Upper housing of a round robot vacuum, 200,000 a year. Datum: floor z 0, body centre; front −y; mm.
- Chassis posts end at z 64: (±81, −129), (±152.5, 0), (±120, 95), (±80, 135).
- A bin 177 × 73, centred on y 32.5, lifts out past z 73. Its clasps, 12.4 wide, stand out 6.4 in front at x ±62 and 3.4 behind at ±76.
- A sensor cap 75 across rises at (0, 120), trapped under z 73.
- The bumper, 171.5 in radius inside, moves back 4; a side hit also turns it, and takes that end back 6. Its ends lie at y 65 at the top, z 82, leaning 3° rearward on the way down.
- A lid opens 97° on 5 mm trunnions at y 72.5, z 78.1, out to x ±134.5. Its tails, x ±107.5 to ±127.5, swing down. Magnets 6 across and 2 high, let into the deck at (±32, −84), hold it shut.
- A trim covers the deck from z 76.5. Its bosses, 6.4 across, end at z 70 and take screws from below: (±42, −151), (±155, −25), (±100, 112). Keys work at (±12, −124).
- Infrared eyes look out at (0, −152) and (−108, −108), z 38 to 50.
- Blower air leaves at the rear, x 22, z 36. A speaker 28 across sounds out beside it, at x −22.

People lift 4.2 kg by it. Keep the tail light.

One ABS moulding makes deck and rear skirt together, so a hand under the skirt lifts on eight screws rather than on a joint. The deck is 3.5 mm thick in front and 2.3 mm behind the lid, as is the skirt, which keeps the tail light.

Ahead of y 72 the shell ends at radius 166. That leaves 5.5 mm to the bumper, more than its 4 mm stroke. The skirt's ends stand 6.5 mm behind the bumper's, which just clears the 6 mm of a side hit. They lean 3° with the bumper's, which also lets the mould halves shut there.

The bin's opening has 0.8 mm of play all round, with notches for the clasps, and the cap's has 0.4 mm. Bosses reach down to the posts, with pilots 9 mm deep for screws from below. The trunnions' bearings are grooves open at the top: the lid drops in and the trim closes them. A stop across each of two slots ends the lid's swing.

Sixteen upright slots, 18 × 2.2 mm, let out the air and the speaker's sound; about half lie before each. They need the mould's one slide.

The part in build123d (millimetres):

```python
"""Top shell."""

import functools
import math
from build123d import *

DRAFT, DEEP_DRAFT, SHUT_DRAFT = 1, 0.6, 3  # the last on edges along which the mould's halves shut on each other
THICK_ROOT = 1.4
SIDES = (1, -1)  # left, right
BODY_R = 174.5
TOP_Z = 82
PILOT, CLEAR, BOSS_D = 2.3, 3.2, 6.4  # for thread-forming screws 2.9
EAR_T = 2  # what a screw clamps
WALL = 3.4
REAR_WALL = 2.3
POST_TOP = 64
GAP_R, GAP_POSTS = 152.5, (32, 90)  # radius and bearings of the posts at the front and the sides
REAR_POSTS = ((120, 95), (80, 135))
BUMPER_Z = 18.7
WINDOW_Z = 46
BUFFER_TOP = 32
EYES = ((153.5, 6.5), (154, -38.5))
EYE_TURNS = (0, -46)
EYE_OFFSET = 17
DECK_Z, DECK_TOP, PANEL_Z, TRIM_R = 73, 76.5, 78.6, 163
RING_R, SKIRT_Y, GRILLE_Z, GRILLE_SLOTS, GRILLE_PITCH = 166, 72, 36, 16, 5  # ahead of the skirt the top ends at the ring, inside the bumper
LID_R = 150
LID_OPEN = 97
LID_MAGNET = (32, -84)
SMALL_MAGNET = (6, 2)
DECK_MAGNET_Z = 74.2
HINGE_Y, HINGE_Z, HINGE_D, HINGE_X, HINGE_PLAY = 72.5, 78.1, 5, 134.5, 0.6
TAIL_X, TAIL_Y, TAIL_Z, TAIL_SLOT, TAIL_STOP_Z = (107.5, 127.5), (60, 88), 71, 43, (63.3, 67.5)  # the lid's tails swing down against stops
TRIM_SCREWS, TRIM_BOSS_Z = ((42, -151), (155, -25), (100, 112)), 70
KEY = (12, -124)
TURRET = (0, 120)
TURRET_R = 37.5
BIN_X = 88.5
BIN_Y = (-4, 69)
BIN_HINGE = (62, -7.2, 70.3)
BIN_LATCH_X = 76
BIN_CLASP = 12.4


def rim(radius, bearing):
    """The place at a bearing from straight ahead, positive to the left."""
    return radius * math.sin(math.radians(bearing)), -radius * math.cos(math.radians(bearing))


def polar(radius, angle, at=(0, 0)):
    return at[0] + radius * math.cos(math.radians(angle)), at[1] + radius * math.sin(math.radians(angle))


def pairs(*places):
    """Each place and its twin on the right."""
    return [(side * place[0], *place[1:]) for place in places for side in SIDES]


SHELL_POSTS = pairs(*(rim(GAP_R, bearing) for bearing in GAP_POSTS), *REAR_POSTS)
EYE_POSTS = [rim(*eye) for eye in EYES]


def outline(*corners):
    """A polygon; a corner's third number is its radius."""
    with BuildSketch(mode=Mode.PRIVATE) as sketch:
        Polygon(*[corner[:2] for corner in corners], align=None)
        for x, y, radius in (corner for corner in corners if len(corner) > 2 and corner[2]):
            fillet(sketch.vertices().sort_by_distance((x, y, 0))[0], radius)
    return sketch.sketch


def rect(x0, x1, y0, y1, radius=0):
    return outline((x0, y0, radius), (x1, y0, radius), (x1, y1, radius), (x0, y1, radius))


def patch(width, height, radius=0, at=(0, 0)):
    return rect(at[0] - width / 2, at[0] + width / 2, at[1] - height / 2, at[1] + height / 2, radius)


def discs(diameter, *places):
    with BuildSketch(mode=Mode.PRIVATE) as sketch:
        with Locations(*[tuple(place[:2]) for place in places or [(0, 0)]]):
            Circle(diameter / 2)
    return sketch.sketch


def slot(length, width, at=(0, 0), turn=0):
    with BuildSketch(mode=Mode.PRIVATE) as sketch:
        with Locations(at):
            SlotOverall(length, width, rotation=turn)
    return sketch.sketch


def link(start, r0, end, r1):
    """Two circles and the tangents between them."""
    way = math.degrees(math.atan2(end[1] - start[1], end[0] - start[0]))
    spread = math.degrees(math.acos((r0 - r1) / math.dist(start, end)))
    with BuildSketch(mode=Mode.PRIVATE) as sketch:
        with BuildLine():
            ThreePointArc(*(polar(r0, way + turn, start) for turn in (spread, 180, -spread)))
            ThreePointArc(*(polar(r1, way + turn, end) for turn in (-spread, 0, spread)))
            for turn in (spread, -spread):
                Line(polar(r0, way + turn, start), polar(r1, way + turn, end))
        make_face()
    return sketch.sketch


def both(*sketches):
    """Sketches on the left and their mirror images."""
    return [one for sketch in sketches for one in (sketch, sketch.mirror(Plane.YZ))]


def turned(sketch, *angles):
    return [Rot(0, 0, angle) * sketch for angle in angles]


def prism(sketches, start, end, draft=0, axis="z", mode=Mode.PRIVATE):
    """Extrudes from start to end on an axis, narrowing by the draft. Sketches are in (x, y), (y, z) or (x, z)."""
    plane, sign = {"x": (Plane.YZ, 1), "y": (Plane.XZ, -1), "z": (Plane.XY, 1)}[axis]
    way = plane.z_dir * math.copysign(1, sign * (end - start))
    faces = [plane.offset(sign * start).location * face for sketch in (sketches if isinstance(sketches, list) else [sketches]) for face in sketch.faces()]
    faces = [face if face.normal_at().dot(way) > 0 else -face for face in faces]
    return extrude([Face(face.outer_wire(), face.inner_wires()) if draft else face for face in faces], abs(end - start), way, taper=draft, mode=mode)


pad = functools.partial(prism, mode=Mode.ADD)
pocket = functools.partial(prism, mode=Mode.SUBTRACT)


def level(*heights):
    """Picks the edges that lie at one of the heights."""
    return lambda edge: any(all(abs((edge @ t).Z - z) < 1e-3 for t in (0, 0.4, 1)) for z in heights)


def upright(edge):
    return abs((edge % 0.5).Z) > 0.98


def inside_corners():
    """The edges at which two faces of the piece in hand meet in a sharp hollow."""
    sides = {}
    for face in faces():
        for edge in face.edges():
            sides.setdefault(edge, []).append((face.normal_at(edge @ 0.5), edge % 0.5))
    return ShapeList(edge for edge, ((one, along), *others) in sides.items() if others and one.cross(others[0][0]).dot(along) < -0.3)


def spin(*corners, at=(0, 0), mode=Mode.ADD):
    """Revolves a profile of (radius, z) about the upright axis through at."""
    return revolve(Pos(*at) * (Plane.XZ.location * outline(*corners).face()), Axis((*at, 0), (0, 0, 1)), mode=mode)


def lean(height, draft=DEEP_DRAFT):
    return height * math.tan(math.radians(draft))


def ring_wall(radius, arcs, root, tip, at=(0, 0)):
    """Stretches of a round wall between bearings, on both sides."""
    thin = lean(abs(tip - root), 0.55)
    ring = spin((radius - WALL, root), (radius, root), (radius - thin, tip), (radius - WALL + thin, tip), at=at, mode=Mode.PRIVATE)
    for first, last in arcs:
        add(both(ring & prism(outline(rim(100, first), rim(260, first), rim(260, last), rim(100, last)), root, tip, 0.55)))


def bin_clasps(grow):
    """The room for the bin's hinges and latches; it lets the bin in one way round only."""
    return both(patch(BIN_CLASP + 2 * grow, 12 + 2 * grow, 1, (BIN_HINGE[0], BIN_Y[0] - 0.4))), both(patch(BIN_CLASP + 2 * grow, 8 + 2 * grow, 1, (BIN_LATCH_X, BIN_Y[1] - 0.5)))


def ahead_of_skirt():
    """The side view of the room that the bumper takes. The skirt's ends lean"""
    return outline((-200, 0), (SKIRT_Y + lean(DECK_Z, SHUT_DRAFT), 0), (SKIRT_Y, DECK_Z), (SKIRT_Y + 0.3, TOP_Z + 1), (-200, TOP_Z + 1))


def grille():
    return prism([slot(18, 2.2, ((k - (GRILLE_SLOTS - 1) / 2) * GRILLE_PITCH, GRILLE_Z), 90) for k in range(GRILLE_SLOTS)], BODY_R + 5, BODY_R - 9, 0, "y")


def tail_rib():
    """The side view of the ribs that run from the lid's panel into its tails."""
    start, end = TAIL_Y
    return outline((10, PANEL_Z), (10, DECK_TOP + 0.4), (TAIL_SLOT + 1, DECK_TOP + 0.4), (start, TAIL_Z), (end - 10, TAIL_Z), (end, DECK_TOP - 1), (end, PANEL_Z))


def tail_slots():
    return prism(both(rect(TAIL_X[0] - 0.5, TAIL_X[1] + 0.5, TAIL_SLOT, TAIL_Y[1] + 1.2)), DECK_TOP, TAIL_STOP_Z[0], DEEP_DRAFT)


def tail_cheeks():
    """The two hangers of each tail's stop, and the room between them. Their ends slope down to the stop's own."""
    (x0, x1), (low, high) = TAIL_X, TAIL_STOP_Z
    side_view = outline((HINGE_Y - 17, DECK_Z), (HINGE_Y - 13, low), (HINGE_Y + 1, low), (HINGE_Y + 4, DECK_Z))
    return prism(both(rect(x0 - 2.6, x1 + 2.6, HINGE_Y - 20, HINGE_Y + 7)), DECK_Z, low, DRAFT) & prism(side_view, -LID_R, LID_R, axis="x")


def hinge_blocks(grow=0):
    return both(rect(TAIL_X[1] + 0.5 - grow, HINGE_X + 2.2 + grow, HINGE_Y - 6 - grow, HINGE_Y + 7 + grow))


def hinge_groove(opens):
    return link((HINGE_Y, HINGE_Z), HINGE_D / 2 + 0.15, (HINGE_Y, HINGE_Z + 4 * opens), HINGE_D / 2 + 0.3)


shoulder = BODY_R - lean(DECK_Z - BUMPER_Z)
with BuildPart() as shell:
    spin((TRIM_R + 2, DECK_Z), (shoulder - REAR_WALL, DECK_Z), (BODY_R - REAR_WALL, BUMPER_Z), (BODY_R, BUMPER_Z, 2), (shoulder - 0.05, TOP_Z, 6.2), (TRIM_R + 2, TOP_Z))
    pocket(ahead_of_skirt(), -200, 200, axis="x")
    hollow = spin((RING_R, DECK_Z), (RING_R + 0.2, TOP_Z - REAR_WALL, 1), (shoulder - REAR_WALL - 0.1, TOP_Z - REAR_WALL, 3.6), (shoulder - REAR_WALL, DECK_Z), mode=Mode.PRIVATE)
    add(hollow & prism(rect(-200, 200, SKIRT_Y + 3, 200), DECK_Z, TOP_Z, 2), mode=Mode.SUBTRACT)
    spin((0, DECK_Z), (RING_R, DECK_Z), (RING_R - 0.15, TOP_Z), (TRIM_R + 0.6, TOP_Z), (TRIM_R + 0.5, DECK_TOP), (0, DECK_TOP))
    pocket((discs(2 * TRIM_R - 6) & rect(-170, 170, TAIL_Y[1] + 4, 170)) - discs(15, *pairs(*TRIM_SCREWS)), DECK_TOP, DECK_Z + REAR_WALL)
    add(grille(), mode=Mode.SUBTRACT)
    ring_wall(TRIM_R + 2, [(-5, 50), (47, 100)], DECK_Z, BUFFER_TOP + 1)  # apron behind the bumper, open for the eyes
    pad(turned(rect(-1.4, 1.4, -TRIM_R, 24 - TRIM_R), 53, -53), DECK_Z, WINDOW_Z + 11, DEEP_DRAFT)
    pad(discs(BOSS_D + 0.4, *SHELL_POSTS), DECK_Z, POST_TOP, DRAFT)
    within = lambda edge: math.hypot(edge.center().X, edge.center().Y) < TRIM_R - 1
    fillet(inside_corners().filter_by(upright).filter_by(within).filter_by(lambda edge: edge.length > 5), THICK_ROOT + 0.2)
    fillet(inside_corners().filter_by(level(DECK_Z)).filter_by(within), THICK_ROOT)
    pocket([Pos(*post) * Rot(0, 0, turn) * patch(38, 18, 0, (-EYE_OFFSET, -11)) for post, turn in zip(EYE_POSTS, EYE_TURNS)], BUFFER_TOP, WINDOW_Z + 11, DRAFT)
    pocket(discs(PILOT, *SHELL_POSTS), POST_TOP, POST_TOP + 9)
    pocket(discs(SMALL_MAGNET[0] + 0.1, *pairs(LID_MAGNET)), DECK_TOP, DECK_MAGNET_Z)
    pad(discs(BOSS_D + 4.4, *pairs(*TRIM_SCREWS)), DECK_Z, TRIM_BOSS_Z - EAR_T, DRAFT)
    pocket(discs(BOSS_D + 0.6, *pairs(*TRIM_SCREWS)), DECK_TOP, TRIM_BOSS_Z, DRAFT)
    pocket(discs(CLEAR, *pairs(*TRIM_SCREWS)), TRIM_BOSS_Z, TRIM_BOSS_Z - EAR_T)
    pad([discs(8, at) for at in pairs(KEY)], DECK_Z, DECK_Z - 3)
    pocket([rect(-BIN_X - 0.8, BIN_X + 0.8, BIN_Y[0] - 0.8, BIN_Y[1] + 0.8, 4.5), discs(2 * TURRET_R + 0.8, TURRET)], DECK_Z, DECK_TOP)
    for notches in bin_clasps(0.8):
        pocket(notches, DECK_TOP, DECK_Z, DEEP_DRAFT)
    pocket(discs(4.4, *pairs(KEY)), DECK_TOP, DECK_Z - 3)
    # the lid's bearings, and slots for its tails with a stop across each
    (x0, x1), (low, high) = TAIL_X, TAIL_STOP_Z
    pad(hinge_blocks(), DECK_TOP, PANEL_Z - 0.1)
    add(tail_cheeks())
    add(tail_slots(), mode=Mode.SUBTRACT)
    opened = Pos(HINGE_Y, HINGE_Z) * Rot(0, 0, -LID_OPEN) * Pos(-HINGE_Y, -HINGE_Z) * tail_rib()
    for side in SIDES:
        pad(outline((HINGE_Y - 12, low), (HINGE_Y - 3, low), (HINGE_Y - 3, high), (HINGE_Y - 11.8, high)) - opened, side * (x0 - 1), side * (x1 + 1), axis="x")
        pocket(hinge_groove(1), side * x1, side * (HINGE_X + HINGE_PLAY), axis="x")

result = shell.part
```
